- Job: carry the pivot shaft of one side's suspension through the wall of a rover's body. The shaft swings about 20° each way.
- Datum: the inboard face of a 6 mm aluminium mounting plate, on the shaft's axis; outboard is positive.
- Plate: 54.3 mm hole, six M5 threads on a 68 mm circle, screws entered from inboard.
- Shaft: 20 mm from −6 to +93 mm, where a 26 mm collar begins. A washer and screw clamp the inner end.
- Bearings: two 6004 (20 x 42 x 12), one against the collar, one against the washer.
- Load: 230 N upward, 690 N in a bump, acting at +262 mm.
- Surroundings: outdoor dust and damp.
- Needed: 2 a year.

The load hangs far outside the wall, so the bearings go as far apart as the shaft allows: centres at 0 and 87 mm. In a bump the outer one carries 690 × (262 − 0) / 87 = 2.1 kN and the inner one 1.4 kN.

Two pieces a year, all round, make this a turned part in 6061. The barrel is 54 mm outside and 93 mm long, and passes the plate's hole with 0.3 mm of play. An 80 x 6 mm flange lies on the plate's inboard face, with six 5.5 mm holes.

Each end has a seat 41.98 mm across and 12 mm deep, a light press for the outer ring. The bore between is 38 mm, which leaves a 2 mm shoulder behind each bearing. The wall is 6 mm at the seats and 8 mm between them. At the plate the bump bends the barrel with about 180 N m, only some 18 MPa at the seat, so strength is no concern.

The housing has no seal of its own, and a plain 6004 is open to the dust and damp. Both bearings are therefore 6004-2RS, with a rubber seal on each side. They are the same size as the plain ones and fit the same seats.

The part in FreeCAD (millimetres):

```python
"""Pivot housing. z points outboard, and the mounting plate's inboard face is at z = -135."""

from math import cos, radians, sin
import FreeCAD as App
import Part
from FreeCAD import Vector

CLEAR = {3: 3.4, 4: 4.5, 5: 5.5, 6: 6.6, 8: 9, 10: 11}  # clearance holes
TIGHT = 0.02
RAIL = 20
HALF_W = 213
SIDE_Y = HALF_W - RAIL / 2
PLATE_T = 6
LEG_Y = 322
PIVOT_HOUSING_D = 54
PIVOT_PCD = 68
PIVOT_PLATE_Y = SIDE_Y - RAIL / 2 - PLATE_T
PIVOT_FLANGE_Z, PIVOT_FLANGE_T, PIVOT_NOSE_Z = PIVOT_PLATE_Y - LEG_Y, 6, -42
PIVOT_END_Z = PIVOT_FLANGE_Z - PIVOT_FLANGE_T


def polar(r, angle):
    return r * cos(radians(angle)), r * sin(radians(angle))


def ring(pcd, count, start=0):
    return [polar(pcd / 2, start + 360 * k / count) for k in range(count)]


def boss(d, z0, z1, at):
    return [Part.makeCylinder(d / 2, abs(z1 - z0), Vector(x, y, min(z0, z1))) for x, y in at]


def spun(profile):
    """Revolves a half section given as (diameter, z)."""
    points = [Vector(d / 2, 0, z) for d, z in profile]
    face = Part.Face(Part.makePolygon(points + points[:1]))
    return face.revolve(Vector(0, 0, 0), Vector(0, 0, 1), 360)


def steps(z, *lengths, bore=False, edge=0.5):
    """A turned outline from z through (diameter, to z) steps, its edges broken."""
    points = []
    for k, (d, end) in enumerate(lengths):
        for at, other, inward in ((z, k - 1, 1), (end, k + 1, -1)):
            rise = (d - lengths[other][0]) * (-1 if bore else 1) if 0 <= other < len(lengths) else 8 * edge
            c = min(edge, rise / 8) if rise > 0 else 0
            points += [(d + (2 * c if bore else -2 * c), at), (d, at + inward * c)][::inward] if c else [(d, at)]
        z = end
    return points


def turned(outside, inside):
    return spun(outside + inside[::-1])


PIVOT_HOUSING = (steps(PIVOT_END_Z, (80, PIVOT_FLANGE_Z), (PIVOT_HOUSING_D, PIVOT_NOSE_Z)),
                 steps(PIVOT_END_Z, (42 - TIGHT, PIVOT_END_Z + 12), (38, PIVOT_NOSE_Z - 12), (42 - TIGHT, PIVOT_NOSE_Z), bore=True))  # seats of two 6004-2RS, sealed because the housing has no seal

housing = turned(*PIVOT_HOUSING)
housing = housing.cut(boss(CLEAR[5], PIVOT_END_Z, PIVOT_FLANGE_Z, ring(PIVOT_PCD, 6)))

result = housing
Part.show(result)
```
